The rod joins the piston of a 20 mm air cylinder to a vacuum head and must keep the head from turning. Measure from the piston's front face, forward positive.

- Piston and spacer: a stack with a 6 mm hole, from 0 back to -14.5. There a recess 10 mm wide and 2 mm deep ends at the stop face, which nothing may pass. They never need to come off.
- Guide: a hexagonal hole, 9 ±0.005 mm across flats, closed by up to 0.025 mm at one end. Roll must stay within 1 degree.
- Rod seal: its free hole is 8.45 mm across flats. It is pushed on over the front end by hand.
- Head: held by an M5 screw that enters 7 mm. Its seat lies at +55, and its hexagonal pocket, 8.97 mm across flats, grips from +51 to +54.

Loads are 314 N of push, 245 N of pull, 0.2 N m, and a blow of about 3 kN in tension at the end of the stroke. The air may be damp. Quantity: 600 a year.

Starting from 304 hexagon bar gives the non-turning section directly and resists damp air. The bar is sawn, turned at both ends, then ground and polished to 8.95 ±0.003 mm across flats. That leaves at least 0.017 mm of play where the guide is tightest. The corners are turned to 10 mm.

The front end is a 25 degree cone down to 7.8 mm. This is smaller than the seal's free hole, so the lip is opened gradually and not cut. The M5 thread is 8.5 mm deep for the screw's 7 mm. The cone costs some hold in the head's pocket, where the full corners engage for under 2 mm. That is enough for 0.2 N m.

At the rear a 5.97 mm shank carries the stack against a shoulder. Its end is swaged to 8 mm wide and 1.5 mm high, which stays 0.5 mm inside the recess. A nut would need more length there. The 3 kN blow gives 3,000 / 28 = 107 MPa in the shank and 3,000 / 22 = 136 MPa under the swaged head.

The model, in CadQuery:

```python
"""Rod. The shoulder for the piston is at z = 0; before swaging, the head is a longer shank."""

from math import radians, tan
import cadquery as cq

M5 = 5
PITCH = {M5: 0.8}
TAP_RUN_OUT = 1.75  # pitches of core hole under a blind thread
DRILL_POINT = 140
THREAD_MOUTH = 0.3
LEAD_IN = 0.3
STROKE = 25
TRAVEL = STROKE + 0.3  # the stroke is held to +1/0, so the stops leave room for the pieces' tolerances
BODY_LENGTH = 54.5
REAR_WALL = 4
BORE_DEPTH = BODY_LENGTH - REAR_WALL
COVER_THICK = 5
NOSE_LENGTH = 8.7
HOUSING_THICK = 10
GUIDE_FLATS = 9
ROD_FLATS, ROD_CORNERS = GUIDE_FLATS - 0.05, 10
ROD_OUT = 6
ROD_THREAD = 8.5  # M5 x 0.8
ROD_END_D, ROD_LEAD_ANGLE = 7.8, 25  # a cone that opens the rod seal's lip
ROD_LEAD = (ROD_CORNERS - ROD_END_D) / 2 / tan(radians(ROD_LEAD_ANGLE))
PISTON_HOLE = 6
SHANK_D = PISTON_HOLE - 0.03
SWAGE_D, SWAGE_HEIGHT = 8, 1.5  # formed by orbital riveting
SWAGE_STOCK = SWAGE_HEIGHT * (SWAGE_D / SHANK_D) ** 2
LAND = 1
PISTON_NOSE = 1
PISTON_GROOVE = 2.4
MAGNET_THICK = 4
HUB_LENGTH = MAGNET_THICK + 0.2
PISTON_LENGTH = PISTON_NOSE + 2 * LAND + PISTON_GROOVE + HUB_LENGTH
SPACER_LENGTH = BORE_DEPTH - NOSE_LENGTH - TRAVEL - PISTON_LENGTH
SWAGE_ROOM = 2
SHANK_LENGTH = PISTON_LENGTH + SPACER_LENGTH - SWAGE_ROOM
ROD_LENGTH = ROD_OUT + HOUSING_THICK + COVER_THICK + NOSE_LENGTH + TRAVEL


def point_length(d):
    return d / 2 / tan(radians(DRILL_POINT / 2))


def core_depth(d, thread):
    return thread + TAP_RUN_OUT * PITCH[d]


def turned(*points):
    """A closed outline of (radius, z), revolved about Z."""
    return cq.Workplane("XZ").polyline(points).close().revolve(360, (0, 0, 0), (0, 1, 0))


def tapped_hole(d, thread, mouth=THREAD_MOUTH):
    """The room of a blind tapped hole, from z = 0 down, with the drill's point."""
    core = d - PITCH[d]
    depth = core_depth(d, thread)
    return turned(
        (0, 0),
        (d / 2 + mouth, 0),
        (d / 2, -mouth),
        (d / 2, -thread),
        (core / 2, -thread),
        (core / 2, -depth),
        (0, -depth - point_length(core)),
    )


def hexagon(flats, length):
    """A hexagonal bar from z = 0 up, with a flat toward +X."""
    return cq.Workplane("XY").polygon(6, flats, circumscribed=True).extrude(length)


swaged = True
head_d, head_height = (SWAGE_D, SWAGE_HEIGHT) if swaged else (SHANK_D, SWAGE_STOCK)

shank = cq.Workplane("XY").circle(SHANK_D / 2).extrude(-SHANK_LENGTH)
head = cq.Workplane("XY", origin=(0, 0, -SHANK_LENGTH)).circle(head_d / 2).extrude(-head_height)

rod = (
    turned(
        (0, 0),
        (ROD_CORNERS / 2, 0),
        (ROD_CORNERS / 2, ROD_LENGTH - ROD_LEAD),
        (ROD_END_D / 2, ROD_LENGTH),
        (0, ROD_LENGTH),
    )
    .intersect(hexagon(ROD_FLATS, ROD_LENGTH))
    .union(shank)
    .union(head)
    .faces("<Z")
    .edges()
    .chamfer(LEAD_IN)
    .cut(tapped_hole(M5, ROD_THREAD).translate((0, 0, ROD_LENGTH)))
)

result = rod
```
